- Supports the free front end of an electronics tray inside a sealed tube.
- It rests in an aluminium bore of 118 mm, 25 mm deep, which it enters blind when the tube is closed.
- The tray has two bent tabs, 14 wide and tapped M4, at x = ±40 and 22 below the bore's axis. Their front faces lie 10 mm inside the bore's mouth, so 15 mm of bore is left ahead.
- Two 5 mm power leads loop ahead of the tray at x = ±9, from 17 above the axis to 38 below.
- Load: half of about 2 kg, doubled in waves, so 20 N.
- Dry air, up to 40 K warmer than at assembly.
- 50 a year.

With only 20 N to carry, sliding in cleanly matters more than strength. Acetal slides on aluminium without scoring it and insulates the leads beside it. A flat ring routes from sheet.

The ring is 117.5 across, 0.5 under the bore. Warmed by 40 K, acetal grows about 0.5 mm on this diameter and the aluminium about 0.1, so it stays free. A tighter ring would jam when hot.

It is 10 thick, which fits the 15 mm of bore ahead of the tabs. The leading edge has a 2.5 mm chamfer, because nobody can see it find the bore.

A window 56 × 96 with 16 mm corners passes the leads with room to spare. Two 4.5 mm holes at x = ±40 take the M4 screws into the tabs.

CAD program (CadQuery, mm):

```python
"""Tray ring."""

import cadquery as cq

SIDES = (1, -1)  # port, starboard
CLEAR = {2: 2.4, 3: 3.4, 4: 4.5, 5: 5.5, 6: 6.6, 8: 9, 12: 13}  # ISO 273, medium; M12 is of the fine series
cap_room_d = 118
tray_screw_z = -22
tray_tab_x = 40
tray_ring_t, tray_ring_play, tray_ring_lead, tray_ring_window = 10, 0.5, 2.5, (56, 96, 16)  # the play is for the acetal's growth when warm
ring_screw_at = [(a * tray_tab_x, tray_screw_z) for a in SIDES]

tray_ring_d = cap_room_d - tray_ring_play

window_x, window_y, window_r = tray_ring_window
window = (
    cq.Workplane("XY")
    .rect(window_x, window_y)
    .extrude(tray_ring_t)
    .edges("|Z")
    .fillet(window_r)
)

result = (
    cq.Workplane("XY")
    .circle(tray_ring_d / 2)
    .extrude(tray_ring_t)
    .faces(">Z")
    .edges()
    .chamfer(tray_ring_lead)
    .cut(window)
    .faces(">Z")
    .workplane(origin=(0, 0, tray_ring_t))
    .pushPoints(ring_screw_at)
    .hole(CLEAR[4])
)
```
